A drone of 20.3 kg lands on four separate legs, often hard and in the hands of hirers. This is a rear one. Distances are from the aircraft's centre line and the floor, in mm.

- Above: a flat mount, its underside 339 up. It ends 30 from the centre line and is 28 wide fore and aft. It has two M5 threads, 8 and 22 out.
- The opposite leg starts at the centre line too, and must not touch this one.
- Below: a rubber foot, 20 long, 25 wide and 3 thick, with its middle 216 out.
- Load: 149 N upward at the foot, which is three times the weight shared by four legs. It must spring back.
- Outdoors in rain. A bent leg is changed on site with a hex key.
- Quantity: 200 a year.

The foot is 194 mm outboard of the outer screw, so the leg is a bending spring. I make it from one strap of 7075-T6, 25 mm wide to match the foot and 5 mm thick. Taking the whole moment at the screw hole, 149 N x 194 mm over (25 - 5.5) x 5²/6 = 81 mm³ gives 356 MPa. That is below the alloy's yield of about 500 MPa; common 6061 would take a set.

The strap is laser-cut and bent twice on a brake, across the grain. 7075 cracks on tight bends, so the inside radius is 30 mm, six thicknesses. The strut between the bends slopes 68 degrees, and the toe ends in a 20 mm flat for the foot. The upper flat starts 0.5 mm from the centre line, which leaves 1 mm between opposite legs.

The two 5.5 mm holes are drilled in a jig after bending, so the bend's error doesn't move them. Paint keeps the weather off.

CAD program (CadQuery, mm):

```python
"""Rear leg. x runs outboard from its inner end, 0.5 from the aircraft's centre line, and z up from the underside of its upper flat, 334 above the floor."""

import math
import cadquery as cq

FUSELAGE_Z = 450                  # above the floor; MOUNT_Z is measured from this height
CLEAR = {2.2: 2.5, 2.9: 3.3, 3: 3.4, 4: 4.5, 5: 5.5}
MOUNT_Z = (-185, -111)
LEG_BOLT_X = (8, 22)
LEG_T, LEG_W, LEG_RADIUS = 5, 25, 30
LEG_KNEE_X, LEG_ANKLE_X, TOE_X = 52, 184, 226
FOOT_T = 3

drop, reach = FUSELAGE_Z + MOUNT_Z[1] - LEG_T - FOOT_T, LEG_ANKLE_X - LEG_KNEE_X
angle = math.atan2(drop, reach)
mitre = LEG_T / 2 * math.tan(angle / 2)
knee, ankle, toe = LEG_KNEE_X - 0.5, LEG_ANKLE_X - 0.5, TOE_X - 0.5

# Corners of the side profile at the two bends, as (x, z)
knee_under, knee_top = (knee - mitre, 0), (knee + mitre, LEG_T)
ankle_under, ankle_top = (ankle - mitre, -drop), (ankle + mitre, LEG_T - drop)


def bend_edges(*corners):
    """Selects the edges across the strap at two corners of its side profile."""
    first, second = (cq.selectors.NearestToPointSelector((x, 0, z)) for x, z in corners)
    return first + second


result = (
    cq.Workplane("XZ")
    .polyline([(0, 0), knee_under, ankle_under, (toe, -drop),
               (toe, LEG_T - drop), ankle_top, knee_top, (0, LEG_T)])
    .close()
    .extrude(LEG_W / 2, both=True)
    # the inside of each bend first, then the outside
    .edges(bend_edges(knee_under, ankle_top)).fillet(LEG_RADIUS)
    .edges(bend_edges(knee_top, ankle_under)).fillet(LEG_RADIUS + LEG_T)
    # corners of the two ends
    .edges("|Z").edges("<X").fillet(2)
    .edges("|Z").edges(">X").fillet(4)
    # bolt holes in the flange under the mount
    .copyWorkplane(cq.Workplane("XY", origin=(0, 0, LEG_T)))
    .pushPoints([(x - 0.5, 0) for x in LEG_BOLT_X])
    .hole(CLEAR[5], LEG_T)
)
```
